Design the upper deck of a 3-inch racing quadcopter. It carries a battery of up to 75 g on a 15 mm strap, 1 mm thick, at either of two places, and must hold it in a 50 g stop (37 N).

Positions are from the midpoint of the motors, x to the tail.
- It screws to six M2 posts at (-63.3, ±14.1), (-4.2, ±10.9) and (44.8, ±6.4).
- A camera cage rises through its front. The cage's two plates have outer faces at y ±11.5, and jaws open to the tail with their backs at x -41.4. The jaws are 3.3 mm high and take this plate with a 1.5 mm plate on top. That second plate does the locating.
- The front propellers, 76.2 mm across, turn at this level round (-43, ±54.6). Leave them 2 mm.
- An antenna tube passes behind the tail at x 49.4.

Make it light and cheap; 300 a year.

The jaws leave 1.5 mm for this plate once the second plate and some play are in. Phenolic laminate of that thickness, drilled and routed, is cheap and stiff enough.

The front is a fork 23.3 mm wide inside, 0.15 mm clear of the cage on each side. It ends at x -40.5, 0.9 mm behind the jaws' backs, so this plate never fights the one that locates the cage. The prongs are cut on a 40.1 mm radius round the front motors, which gives the tips their 2 mm and leaves each prong 2.85 mm wide where they pass.

Two pairs of strap slots, 1.6 mm wide and 17.3 and 17.8 mm long, lie ahead of and behind the middle posts. In a 50 g stop each slot end takes about 18 N, or 18 / (1.0 x 1.5) = 12 MPa under the strap's edge. Small ears widen the plate round the middle screws. Four hexagonal windows take out about 1 g. The tail stops at x 48.6, short of the antenna tube.

The part in FreeCAD (millimetres):

```python
"""Top plate."""

from math import cos, radians, sin, sqrt, tan

import FreeCAD as App
import Part
from FreeCAD import Vector

M2_CLEAR = 2.2
PLATE_T = 1.5
CROSS_POST_L = 20.0
WHEELBASE, MOTOR_X = 139.0, 43.0
MOTOR_Y = sqrt((WHEELBASE / 2) ** 2 - MOTOR_X**2)
FRONT_STANDOFF, MID_STANDOFF, REAR_STANDOFF = (-63.3, 14.1), (-4.2, 10.9), (44.8, 6.4)
BODY_HALF, NOSE_HALF = 13.3, 16.3
PROP_D, PROP_GAP = 76.2, 2.0  # 3-inch propellers; the prongs are eased where the tips pass
HEX_R, HEX_FIRST, HEX_PITCH = 6.7, -26.8, 18.0
STRAP_SLOTS, STRAP_SLOT_W = ((-24.5, -7.2), (-0.8, 17.0)), 1.6
TAIL_X = 48.6
FORK_X = -40.5
RELIEF_R = 0.8
CAGE_HALF = CROSS_POST_L / 2
PLATE_PLAY = 0.3


def polar(r, angle, centre=(0, 0)):
    return centre[0] + r * cos(radians(angle)), centre[1] + r * sin(radians(angle))


def pair(point):
    return [(point[0], -point[1]), point]


def outline(corners):
    """A face inside corners (x, y, radius)."""
    points = [Vector(x, y, 0) for x, y, _ in corners]
    bends = []
    for i, (x, y, radius) in enumerate(corners):
        point = points[i]
        if not radius:
            bends.append((point, None, point))
            continue
        back = (points[i - 1] - point).normalize()
        ahead = (points[(i + 1) % len(points)] - point).normalize()
        half = back.getAngle(ahead) / 2
        reach = radius / tan(half)
        middle = point + (back + ahead).normalize() * (radius / sin(half) - radius)
        bends.append((point + back * reach, middle, point + ahead * reach))

    edges = []
    for (start, middle, end), following in zip(bends, bends[1:] + bends[:1]):
        if middle is not None:
            edges.append(Part.Arc(start, middle, end).toShape())
        edges.append(Part.LineSegment(end, following[0]).toShape())
    return Part.Face(Part.Wire(edges))


def both_sides(corners):
    """The corners of a right half, followed by those of its mirror image."""
    return [*corners, *[(x, -y, r) for x, y, r in reversed(corners) if y]]


def hexagon(x, r=HEX_R, corner=0.9):
    return outline([(*polar(r, a, (x, 0)), corner) for a in range(0, 360, 60)])


def slot(start, end, y, width):
    """A round-ended slot along x, from start to end overall."""
    r = width / 2
    a, b = Vector(start + r, y - r, 0), Vector(end - r, y - r, 0)
    c, d = Vector(end - r, y + r, 0), Vector(start + r, y + r, 0)
    return Part.Face(Part.Wire([
        Part.LineSegment(a, b).toShape(),
        Part.Arc(b, Vector(end, y, 0), c).toShape(),
        Part.LineSegment(c, d).toShape(),
        Part.Arc(d, Vector(start, y, 0), a).toShape(),
    ]))


STANDOFFS = [*pair(FRONT_STANDOFF), *pair(MID_STANDOFF), *pair(REAR_STANDOFF)]
FORK_HALF = CAGE_HALF + PLATE_T + PLATE_PLAY / 2
PRONG = [(-71.0, FORK_HALF, 0.3), (-68.6, NOSE_HALF, 1.5)]


def front_sweeps():
    """The room that the two front propellers need."""
    return [Part.makeCylinder(PROP_D / 2 + PROP_GAP, PLATE_T, Vector(x, y, 0))
            for x, y in pair((-MOTOR_X, MOTOR_Y))]


ear_x, ear_y = MID_STANDOFF[0], 14.7
edge = [(FORK_X, FORK_HALF, RELIEF_R), *PRONG, (-36.0, NOSE_HALF, 0), (-33.0, BODY_HALF, 3),
        (ear_x - 4, BODY_HALF, 1), (ear_x - 2.2, ear_y, 1), (ear_x + 2.2, ear_y, 1), (ear_x + 4, BODY_HALF, 1), (TAIL_X, BODY_HALF, 5)]
up = Vector(0, 0, PLATE_T)
plate = outline(both_sides(edge)).extrude(up)
cutters = front_sweeps()
for k in range(4):
    cutters.append(hexagon(HEX_FIRST + k * HEX_PITCH).extrude(up))
for start, end in STRAP_SLOTS:
    for y in (-MID_STANDOFF[1], MID_STANDOFF[1]):
        cutters.append(slot(start, end, y, STRAP_SLOT_W).extrude(up))
for x, y in STANDOFFS:
    cutters.append(Part.makeCylinder(M2_CLEAR / 2, PLATE_T, Vector(x, y, 0)))
plate = plate.cut(cutters)

result = plate
Part.show(result)
```
